This nut tightens a gland's armour clamp and carries the sheath seal behind it. From its front end as datum, an M33 x 1.5 male thread reaches 8 mm in when slack and 13.5 mm when home; a clamping ring, 31.2 mm in diameter and 11 long, must be pushed by its rear face at 27.5; and a rubber lip of 33.8 mm bore has to slip on over the front end and seal as far back as 8.2. At the rear, a second nut with an M36 x 1.5 thread and a 2 mm deep, 36.1 mm counterbore moves its front face from 32 to 23, and a seal sits with its 32 mm flange at 37, a 1 mm heel tapering from 29.5 to 27.5 mm ahead of it and a 32 mm hoop behind. A 26 mm cable passes through; fitters use a 36 mm spanner at 30 Nm, giving 4.5 kN, and we need 20,000 a year.

Hexagon bar of 36 mm gives the spanner flats for nothing, so the nut is sawn from it in brass and turned in two chuckings.

The front skirt is 35.6 mm in diameter, which stretches the rubber lip by 1.8 mm. A lead-in from 33.6 mm lets it enter. Tumbling leaves the skirt smooth for the lip to slide on. Over the M33 thread the skirt is 1.3 mm thick, or 140 mm², and sees about 32 MPa at 4.5 kN.

Inside, a 31.4 mm bore guides the ring to a shoulder at 27.5, and a 26.5 mm passage clears the cable.

The rear thread ends 1.3 mm short of the hexagon's chamfer without a groove, because the other nut's counterbore passes over the run-out.

A 45° seat centres the seal's heel, and a recess 32.4 mm across and 2 deep keeps the flange from spreading. That leaves just under 0.9 mm of wall below the thread.

CAD program (CadQuery, mm):

```python
"""Middle nut."""

import math

import cadquery as cq

FLATS = 36  # ISO 272 spanner size
CORNERS_D = 39.5
BARREL_D = 35.6  # the skirt
PASSAGE_D = 26.5  # passes a 26 sheath through both nuts and the ring
EDGE = 0.3
ARMOUR_THREAD = 33  # M33 x 1.5
SEAL_THREAD = 36  # M36 x 1.5
THREAD_LEAD = 1
ENTRY_L = 33
COLLAR_L = 3
RING_L = 11
ARMOUR_TRAVEL = 5.5  # this nut's way from slack to home
MIDDLE_AT = 25
MIDDLE_L = 39  # over three turns lie in the loose back nut
SKIRT_L, MIDDLE_HEX_TO, STUB_FROM = 12, 22, 23
SKIRT_NOSE_D, SKIRT_LEAD = 33.6, 1.2  # slips under the rubber lip and opens it
ARMOUR_THREAD_L, RING_BORE = 15, 31.4
SHOULDER = ENTRY_L + COLLAR_L + ARMOUR_TRAVEL + RING_L - MIDDLE_AT
RECESS_D, RECESS_FLOOR = 32.4, 37  # takes the seal's flange and the hoop behind it
SEAT_L = 1.5  # a 45 degree seat centres the seal's heel
SEAT_D = PASSAGE_D + 2 * SEAT_L


def half_section(*outline):
    """Draws the outline of (diameter, z) points, right of the axis."""
    return cq.Workplane("XZ").polyline([(d / 2, z) for d, z in outline]).close()


# skirt and hexagon
outside = half_section(
    (0, 0), (SKIRT_NOSE_D, 0), (BARREL_D, SKIRT_LEAD), (BARREL_D, SKIRT_L),
    (CORNERS_D - 2 * EDGE, SKIRT_L), (CORNERS_D, SKIRT_L + EDGE),
    (CORNERS_D, MIDDLE_HEX_TO), (SEAL_THREAD, STUB_FROM), (0, STUB_FROM),
).revolve(360, (0, 0, 0), (0, 1, 0))

# spanner flats
flats = cq.Workplane("XY").polygon(6, FLATS / math.cos(math.pi / 6)).extrude(STUB_FROM)

# thread for the back nut
stub = (
    cq.Workplane("XY", origin=(0, 0, STUB_FROM))
    .circle(SEAL_THREAD / 2)
    .extrude(MIDDLE_L - STUB_FROM)
    .faces(">Z")
    .edges()
    .chamfer(THREAD_LEAD)
)

# thread, the ring's bore and shoulder, cable passage, the seal's seat and recess
bore = half_section(
    (0, 0), (ARMOUR_THREAD, 0), (ARMOUR_THREAD, ARMOUR_THREAD_L), (RING_BORE, ARMOUR_THREAD_L),
    (RING_BORE, SHOULDER), (PASSAGE_D, SHOULDER), (PASSAGE_D, RECESS_FLOOR - SEAT_L), (SEAT_D, RECESS_FLOOR),
    (RECESS_D, RECESS_FLOOR), (RECESS_D, MIDDLE_L - EDGE), (RECESS_D + 2 * EDGE, MIDDLE_L), (0, MIDDLE_L),
).revolve(360, (0, 0, 0), (0, 1, 0))

result = outside.intersect(flats).union(stub).cut(bore)
```
